A bought screw presenter stands on a plate in the middle of a screwdriving machine. Its pick-up point varies a little from unit to unit, so it must be set under the bit along y, over 6 mm in all, and then stay there. Design what holds it.

Datum: the middle of the stand plate's top face, y rearward.

- **Presenter:** 3 kg filled, 120 wide, from y -100 to 88. Its body stands on 4 mm feet, set in at least 7 mm from its edges. M4 threads underneath at x 0, y -75 and 70. Side vents begin 32 mm above its base, and front buttons 18.5 mm above it.
- **Stand plate:** 136 x 216 mm. M4 threads at x ±40, y 98. It has 14 mm through holes under the presenter's two screws, which a short key can reach from below.

Presenters are swapped in the field, and a replacement should need little resetting. The unit vibrates while it feeds. 300 a year.

The presenter's own screws can be reached only from below once it stands on the plate, which is awkward for setting, so adjustment happens elsewhere. I fix the presenter to a sheet cradle from below, and clamp the cradle through a tail behind the presenter, where a key can reach.

The tail has two slots, 4.5 mm wide and 10.5 mm long, which give M4 screws the 6 mm of setting. The presenter's screw heads move in the stand's 14 mm holes, so the cradle lies flat. The slots lie side by side, so they don't keep the cradle square: while loose it can turn about 1° before those heads touch their holes, which takes the presenter's front over 3 mm sideways. Before clamping, set both side lips 5.5 mm inside the stand plate's edges, along their whole length. Because the unit vibrates, all four screws go in with medium threadlocker, fresh each time.

It is laser cut from 2 mm DC01, bent and painted black. Lips at both sides and at the front locate a replacement presenter with 0.5 mm of play, so its body comes back to nearly the same place if the cradle stays clamped. Its pick-up point may still differ from the old one's, by as much as the 6 mm of setting, so check it under the bit after each swap and reset it at the tail if need be. The side lips end 25 mm above the presenter's base, below the vents. The front lip ends at 14 mm, below the buttons. The side lips' top corners are rounded to 5 mm for the hands that lift presenters in and out.

CAD program (CadQuery, mm):

```python
"""Presenter cradle. Its lips locate the presenter at the sides and the front."""

import cadquery as cq

CLEAR = {3: 3.4, 4: 4.5, 5: 5.5, 6: 6.6, 8: 9.0}


def grid(xs, ys):
    return [(x, y) for x in xs for y in ys]


def pair(v, middle=0):
    return (middle - v, middle + v)


CRADLE_BOLTS = grid(pair(40), (98,))
PRESENTER_BOLTS = [(0, -75), (0, 70)]
PRESENTER_W = 120
PRESENTER_Y = (-100, 88)
CRADLE_T = 2
PICK_SETTING = 6  # the cradle slides so far, to bring the pick-up point under the bit


def block(x0, x1, y0, y1, z0, z1):
    return cq.Workplane("XY", origin=(x0, y0, z0)).box(x1 - x0, y1 - y0, z1 - z0, centered=False)


w, (front, rear), t = PRESENTER_W / 2 + 0.5 + CRADLE_T, PRESENTER_Y, CRADLE_T

base = (
    cq.Workplane("XY")
    .moveTo(0, (front + 8 + rear + 20) / 2)
    .rect(110, rear + 20 - (front + 8))
    .extrude(t)
    .edges("|Z")
    .fillet(3)
)

# side lips, bent up from the floor
sides = (
    block(-w, w, front + 48, rear, 0, 27)
    .edges("|Y and <Z")
    .fillet(2 * t)
    .cut(block(-w + t, w - t, front + 48, rear, t, 27).edges("|Y and <Z").fillet(t))
    .edges("|X and >Z")
    .fillet(5)
)

# front lip
lip_y = front - 0.5 - t
lip = (
    block(-21, 21, lip_y, front + 10, 0, 16)
    .edges("|X and <Y and <Z")
    .fillet(2 * t)
    .cut(block(-21, 21, lip_y + t, front + 10, t, 16).edges("|X and <Y and <Z").fillet(t))
)

result = (
    base.union(sides)
    .union(lip)
    .pushPoints(PRESENTER_BOLTS)
    .circle(CLEAR[4] / 2)
    .cutBlind(t)
    .pushPoints(CRADLE_BOLTS)
    .slot2D(CLEAR[4] + PICK_SETTING, CLEAR[4], 90)
    .cutBlind(t)
)
```
